This hand lever latches a clean-room door and squeezes its gasket by 3 mm. Half the doors latch clockwise, half the other way. 1,200 a year.

Datum: lever axis; z = 0 at the hub's underside, 8.5 mm off the door.

- It turns on a 16 mm spindle ending at z = 17.7, in a bought bush: 18 outside, 16 long in the hub, with a 24 mm flange below z = 0.
- On the spindle's end sit a 24 x 2 washer and an M8 button head. Under the washer a wave spring, 21.6 across and 1.2 high, brakes the lever.
- A 5 mm pin at radius 15, 135 degrees round from the pad on the side where the grip swings open, reaches to z = 3.5 and must limit the turn to 90 degrees.
- A fixed pad at radius 43 has its 6 mm flat tip at z = 6, with a 14 degree cone round it. The pad's support begins at radius 51.
- Users pull outward with up to 200 N, 100 mm out.
- Nothing above z = 51. Wiped daily.

Grip, hub and latch tongue point three ways, so I cast them as one piece in 304 and machine only what runs: thrust face, bore, groove and recess.

The tongue reaches radius 49, 2 short of the pad's support, and is 32 wide and 6 thick. A 14° ramp falls away on each side of a 6 mm crest. Over 13 mm it drops 3.2, enough for the 3 mm squeeze, and with two ramps one casting serves both hands.

The hub is 40 across and 24 high. An 18 mm bore takes the bush. Above it, at z = 16.5, a 22 mm seat 0.7 deep centres the wave spring, and a 25 mm recess takes the washer and nearly all of the screw's head. A curved groove 5.4 wide and 4 deep runs over the pin and stops the lever after 90°.

The grip is 120 long and rises to leave about 32 mm for fingers. With 200 N at 100 mm, its 19 x 12 section at the hub sees about 47 MPa.

The model, in build123d:

```python
"""Lever. The bore takes the bush, the recess both washers and the screw's head, the groove the stop pin."""

import math
from build123d import *

BUSH_T = 1
SPINDLE_D = 16
SPINDLE_L = 18.7
LEVER_BUSH = (SPINDLE_D, 18, 17, 24)  # bore, outside, length and flange
WAVE_GAP = 1.2
HUB_D, HUB_H, GRIP_L, LEVER_TURN = 40, 24, 120, 90
GRIP_END, GRIP_END_R = 6, 3
GRIP_ROWS = [(10, 11.5, 19, 12), (28, 15, 19, 12), (45, 22.5, 19, 12), (62, 27, 19, 10.5), (79, 28, 19, 9.5), (96, 28, 19, 9),
             (GRIP_L - GRIP_END, 28, 19, 8.5)]  # distance from the spindle, height, width and thickness
TONGUE_L, TONGUE_W, TONGUE_T, TONGUE_R, CREST = 49, 32, 6, 2, 6
RAMP_ANGLE = 14  # of the tongue and the keeper's pad: about 25 N on the grip squeeze the door gasket by 3
RAMP_SLOPE = math.tan(math.radians(RAMP_ANGLE))
CAST_R, CAST_EDGE = 1, 1.5  # inside corners and outside edges of the investment castings
HUB_BORE, HUB_RECESS, HUB_FLOOR = LEVER_BUSH[1], 25, SPINDLE_L - BUSH_T - WAVE_GAP
WAVE_SEAT, WAVE_SEAT_H = 22, 0.7  # centres the wave washer, and keeps it from being pressed flat
LEVER_STOP_D, LEVER_STOP_R, LEVER_GROOVE, STOP_PLAY = 5, 15, 4, 0.2
LEVER_GROOVE_END = LEVER_TURN / 2 - math.degrees(STOP_PLAY / LEVER_STOP_R)
UP = (Align.CENTER, Align.CENTER, Align.MIN)
X = Vector(1, 0, 0)


def outline(*points):
    with BuildSketch() as sketch:
        with BuildLine():
            Polyline(*points, close=True)
        make_face()
    return sketch.sketch


def lever_casting():
    """Tongue toward +x, with a ramp on each side for either hand of door; grip toward -x; the hub's underside on z = 0."""
    half, crest = TONGUE_W / 2, CREST / 2
    edge = TONGUE_T - (half - crest) * RAMP_SLOPE
    with BuildPart() as lever:
        extrude(Plane.YZ * outline((-half, 0), (half, 0), (half, edge), (crest, TONGUE_T), (-crest, TONGUE_T), (-half, edge)), TONGUE_L + 1, dir=X)
        Cylinder(TONGUE_L, HUB_H, align=UP, rotation=(0, 0, 180), mode=Mode.INTERSECT)
        fillet(lever.edges().filter_by(Axis.Z).group_by(Axis.X)[-1], TONGUE_R)
        for x, z, wide, thick in GRIP_ROWS:
            with BuildSketch(Plane.YZ.offset(-x)):
                with Locations((0, z)):
                    SlotOverall(wide, thick)
        loft()
        extrude(lever.faces().sort_by(Axis.X)[0], GRIP_END)
        fillet(lever.faces().sort_by(Axis.X)[0].edges(), GRIP_END_R)
        with BuildSketch(Plane.YZ) as hub:
            Rectangle(HUB_D / 2, HUB_H, align=Align.MIN)
            fillet(hub.vertices().sort_by_distance((HUB_D / 2, HUB_H))[0], CAST_EDGE)
        revolve(axis=Axis.Z)
        fillet(lever.edges(Select.NEW).filter_by_position(Axis.Z, edge / 4, HUB_H), CAST_R)
    return lever.part


with BuildPart() as lever:
    add(lever_casting())
    with Locations((0, 0, HUB_H)):
        CounterBoreHole(HUB_BORE / 2, WAVE_SEAT / 2, HUB_H - HUB_FLOOR)
        Hole(HUB_RECESS / 2, HUB_H - HUB_FLOOR - WAVE_SEAT_H)
    with BuildSketch():
        with BuildLine(mode=Mode.PRIVATE) as track:
            CenterArc((0, 0), LEVER_STOP_R, 180 - LEVER_GROOVE_END, 2 * LEVER_GROOVE_END)
        SlotArc(track.edge(), LEVER_STOP_D + 2 * STOP_PLAY)
    extrude(amount=LEVER_GROOVE, mode=Mode.SUBTRACT)

result = lever.part
```
